- The socket for a BA15s bulb in a turn signal; also the bulb's return path, 1.9 A.
- Datum: front face of a steel retainer, 24 mm across with a 19.6 mm hole. The part sits in it and takes 100 N to the rear.
- Bulb: cap 15.2 mm; two pins 2 mm thick, 17 mm over their tips. Locked, the pins lie 14 mm behind the datum. It must go in and out by hand and not shake loose.
- Behind the bulb slides an insulating disc: front 13.6 mm across, rear rim 15.1 mm. With the bulb locked the rim starts 24.7 mm behind the datum. With the bulb out, the disc must stay in.
- A spring pushes the disc with 12 N from a seat 29.5 mm behind the datum.
- A 2 mm wire leaves at the rear through a grommet for a 4 mm hole.
- Ribs leave 16.9 mm across at the rear end.
- 100,000 a year.

This is a deep cup, about 30 mm for a 15.4 mm bore, so I draw it in four stages from 0.7 mm DC01, with radii of 1.4 mm. The bore gives the cap 0.2 mm of play. A flange 23 mm across rests on the retainer and is laser-welded to it; the pair is then plated.

Two J-shaped slots, 2.6 mm wide, are pierced after drawing. The pins go straight in, turn 30° and come forward 1 mm into notches. To get out, the bulb must be pushed back against the 12 N spring and twisted, which vibration alone won't do.

The disc goes in from the mouth. After that two dimples are staked into the wall, 0.7 mm deep. They leave 14 mm between their tips: the disc's 13.6 mm front passes, its 15.1 mm rim doesn't. The floor seats the spring and has a 4 mm hole for the grommet.

The part in OpenSCAD (millimetres):

```openscad
// Socket shell. z runs to the rear from the lamp's lens joint; the datum, the retainer's front face, lies at z = 24.

$fn = 96;
eps = 0.01;

PIN_D = 2;
PIN_UP = 6;
FOOT_Z = 44;  // so deep that the longest bulb, 52.5, clears the lens by 8
PIN_Z = FOOT_Z - PIN_UP;
SOCKET_D = 15.4;
SOCKET_T = 0.7;
SOCKET_FLANGE = 23;
DRAW_R = 1.4;
FLOOR_HOLE = 4;
SLOT_W = 2.6;
SLOT_REACH = 1.5;
TWIST = 30;  // the pins pass a lip and drop so far into their notches
NOTCH = 1;
RETAINER_Z = 24;
MOUTH_Z = RETAINER_Z - SOCKET_T;
CONTACT_H = 1;
DISC_T = 1.5;
DISC_Z = FOOT_Z + CONTACT_H;
DIMPLE_R = 1.6;  // two dimples, staked once the disc is in, keep it captive
DIMPLE_H = 0.7;
DIMPLE_Z = DISC_Z;
SPRING_L = 7;
FLOOR_Z = DISC_Z + DISC_T + SPRING_L;

function arc(centre, r, from, to, steps = 24) =
    [for (i = [0 : steps])
        let (a = from + (to - from) * i / steps)
        centre + r * [cos(a), sin(a)]];

// One J slot as seen from the side: straight in, level across, and back into the pin's notch.
module bayonet_slot() {
    y = (SOCKET_D + SOCKET_T) / 2 * sin(TWIST / 2);
    seat = PIN_Z + (SLOT_W - PIN_D) / 2;
    path = [[-y, MOUTH_Z - 1], [-y, seat + NOTCH], [y, seat + NOTCH], [y, seat]];
    for (i = [0 : len(path) - 2])
        hull() {
            translate(path[i]) circle(d = SLOT_W);
            translate(path[i + 1]) circle(d = SLOT_W);
        }
}

module cup(flange_r) {
    r = SOCKET_D / 2;
    t = SOCKET_T;
    mouth_bend = [r + t + DRAW_R, RETAINER_Z + DRAW_R];
    floor_bend = [r - DRAW_R, FLOOR_Z - DRAW_R];
    rotate_extrude()
        polygon(concat(
            [[flange_r, MOUTH_Z], [flange_r, RETAINER_Z]],
            arc(mouth_bend, DRAW_R, 270, 180),
            arc(floor_bend, DRAW_R + t, 0, 90),
            [[0, FLOOR_Z + t], [0, FLOOR_Z]],
            arc(floor_bend, DRAW_R, 90, 0),
            arc(mouth_bend, DRAW_R + t, 180, 270)
        ));
}

module socket_blank() {
    difference() {
        cup(SOCKET_FLANGE / 2);
        translate([0, 0, FLOOR_Z - eps])
            cylinder(d = FLOOR_HOLE, h = SOCKET_T + 2 * eps);
        for (turn = [0, 180])
            rotate([0, 0, turn])
                translate([SOCKET_D / 2 - SLOT_REACH, 0, 0])
                    rotate([90, 0, 90])
                        linear_extrude(2 * SLOT_REACH)
                            bayonet_slot();
    }
}

module at_dimples() {
    for (turn = [0, 180])
        rotate([0, 0, turn])
            translate([SOCKET_D / 2 - DIMPLE_H + DIMPLE_R, 0, DIMPLE_Z])
                children();
}

// The cap ends inside the socket's wall.
module bump() {
    intersection() {
        sphere(DIMPLE_R);
        translate([-DIMPLE_R * (1 + sin(20)), 0, 0])
            cube(2 * DIMPLE_R, center = true);
    }
}

module dent() {
    sphere(DIMPLE_R - SOCKET_T);
}

module socket() {
    difference() {
        union() {
            socket_blank();
            at_dimples() bump();
        }
        at_dimples() dent();
    }
}

socket();
```
